A plastic tray is put by hand on a moving plate and must find its place. Four small stops, two along each long side of the tray, keep it there across its width. That is 120 a year.

The tray's side walls are flat and upright, 350 mm apart outside. It may come down 6 mm to one side and must end within 2 mm of its place. Each stop is screwed from under the plate, which is 12 mm thick, by two M5 x 20 screws, 60 mm apart in a line parallel to the wall. Other screws limit the room to 45 mm outwards from the wall.

If the tray runs into something, the plate's drive pushes with 294 N, shared by two stops. People lift the tray in and out over these parts, so leave nothing sharp.

I saw each stop from 25 mm square 6061-T6 bar, 90 mm long, so only one bevel and two threaded holes are left to machine. At 120 a year that beats a mould or a shaped block.

The inner top edge has a 6 mm bevel. The stop stands 1.5 mm from the tray's wall, so a tray up to 7.5 mm aside still slides in, and it ends within 1.5 mm. With that gap the stop reaches 26.5 mm out from the wall, inside the 45 mm.

Each stop takes 147 N. At worst it acts 19 mm up, just under the bevel, and the screws resist at 12.5 mm from the edge: 147 × 19 / 12.5 = 223 N over two M5 screws, which is little. The threads are blind and 10 mm deep; the screws enter 8 mm, and the top stays closed. Tumbling takes off the sharp edges before painting.

The part in OpenSCAD (millimetres):

```openscad
// Locator.

$fn = 96;
eps = 0.01;

DRILL_POINT = 140;

LOCATOR_L = 90;
LOCATOR_W = 25;
LOCATOR_H = 25;
LOCATOR_LEAD = 6;
LOCATOR_HOLES_Y = 30;

// M5 blind tapped holes
HOLE_D = 5;
HOLE_PITCH = 0.8;
HOLE_DEPTH = 10;
HOLE_CORE = HOLE_DEPTH + 3 * HOLE_PITCH;
TAP_DRILL = HOLE_D - HOLE_PITCH;

module block() {
    rotate([90, 0, 0])
        linear_extrude(LOCATOR_L, center = true)
            polygon([
                [-LOCATOR_W / 2, 0],
                [LOCATOR_W / 2, 0],
                [LOCATOR_W / 2, LOCATOR_H - LOCATOR_LEAD],
                [LOCATOR_W / 2 - LOCATOR_LEAD, LOCATOR_H],
                [-LOCATOR_W / 2, LOCATOR_H]
            ]);
}

module tapped_hole() {
    tip = TAP_DRILL / 2 / tan(DRILL_POINT / 2);
    rotate_extrude()
        polygon([
            [0, -eps],
            [HOLE_D / 2, -eps],
            [HOLE_D / 2, HOLE_DEPTH],
            [TAP_DRILL / 2, HOLE_DEPTH],
            [TAP_DRILL / 2, HOLE_CORE],
            [0, HOLE_CORE + tip]
        ]);
}

difference() {
    block();
    for (j = [-1, 1])
        translate([0, j * LOCATOR_HOLES_Y, 0])
            tapped_hole();
}
```
